The back cap of a patrol robot's camera head pulls out like a drawer, and this part brings the electronics out with it. It is fixed to the cap's inside by two M3 threads, 36 mm apart on a level line, which is the datum. It carries a radio router, 70 × 100 × 26 mm and 220 g, with two M3 threads on a diagonal of 56 × 86 mm, and a 90 × 60 mm lamp board with holes 80 × 50 mm apart, which needs 8 mm stand-offs. Everything must pass through a rounded opening 84 mm wide, from 58 mm below the datum to 26 mm above. The load is about 0.35 kg, shaken at three times its weight, in a closed housing; one per robot makes 50 a year.

Two flat units and one fixing face suggest an L of bent sheet. The router lies on top of the floor and the lamp board hangs below it, so both share one length and fit the opening's height.

The floor is 125 mm long and 72 mm wide, a little wider than the router. That leaves 6 mm each side in the opening, and room for leads once it is inside. The end is bent up into a lip 22 mm high overall, with two 3.4 mm holes for the screws into the cap.

The load hangs about 70 mm from the lip. At three times its weight, 10 N bends the 72 × 2 mm sheet with 0.7 N m, which is 15 MPa. Aluminium of 2 mm is enough, and it takes press-in stand-offs for the board in four 4.2 mm holes. The part is laser cut, bent once and anodised.

The model, in CadQuery:

```python
"""Head carrier. The datum, the line through the cap's two M3 threads, lies at y = 95, z = 172; z is up, and the cap is toward +y."""

import cadquery as cq

SIDES = (1, -1)


def corners(x, y):
    return [(a * x, b * y) for a in SIDES for b in SIDES]


CLEAR = {2.5: 2.9, 3: 3.4, 4: 4.5, 5: 5.5, 6: 6.6}  # ISO 273, medium
STANDOFF_HOLE = 4.2
SKIN = 2
UNITS = {"Wheel driver": (112, 90, 34), "Computer": (150, 130, 52), "Motion controller": (70, 100, 26), "Router": (70, 100, 26), "Converter": (74, 110, 36),
         "Contactor": (50, 70, 56), "Safety relay": (46, 100, 50), "Precharge unit": (50, 70, 30), "Brake chopper": (130, 90, 40), "Neck driver": (48, 34, 16)}  # width, length, height
BOARDS = {"Fuse board": (130, 90), "Lamp board": (90, 60)}
BOARD_MARGIN = 5
CARRIER_W, CARRIER_Y, CARRIER_Z, CARRIER_LIP, CARRIER_SCREWS = 72, (-30, 95), 160, 20, [(-18, 172), (18, 172)]
ROUTER_AT = cq.Plane((0, 25, CARRIER_Z), (1, 0, 0), (0, 0, 1))
HEAD_BOARD_AT = cq.Plane((0, 35, CARRIER_Z - SKIN), (0, 1, 0), (0, 0, -1))


def unit_screws(name):
    w, l, _ = UNITS[name]
    return corners(w / 2 - 7, l / 2 - 7)[::1 if w > 100 else 3]


def board_screws(name):
    return corners(*(size / 2 - BOARD_MARGIN for size in BOARDS[name]))


def load_holes(name, place):
    """For a unit's screws or a board's stand-offs."""
    points, d = (board_screws(name), STANDOFF_HOLE) if name in BOARDS else (unit_screws(name), CLEAR[3])
    return cq.Workplane(place).pushPoints(points).circle(d / 2).extrude(-SKIN)


start, end = CARRIER_Y
sheet = (
    cq.Workplane("YZ")
    .polyline([
        (start, CARRIER_Z - SKIN),
        (end, CARRIER_Z - SKIN),
        (end, CARRIER_Z + CARRIER_LIP),
        (end - SKIN, CARRIER_Z + CARRIER_LIP),
        (end - SKIN, CARRIER_Z),
        (start, CARRIER_Z),
    ])
    .close()
    .extrude(CARRIER_W / 2, both=True)
    .edges(cq.selectors.NearestToPointSelector((0, end, CARRIER_Z - SKIN)))
    .fillet(2 * SKIN)
    .edges(cq.selectors.NearestToPointSelector((0, end - SKIN, CARRIER_Z)))
    .fillet(SKIN)
)
lip_holes = cq.Workplane("XZ", origin=(0, end, 0)).pushPoints(CARRIER_SCREWS).circle(CLEAR[3] / 2).extrude(SKIN)

result = (
    sheet
    .cut(lip_holes)
    .cut(load_holes("Router", ROUTER_AT))
    .cut(load_holes("Lamp board", HEAD_BOARD_AT))
)
```
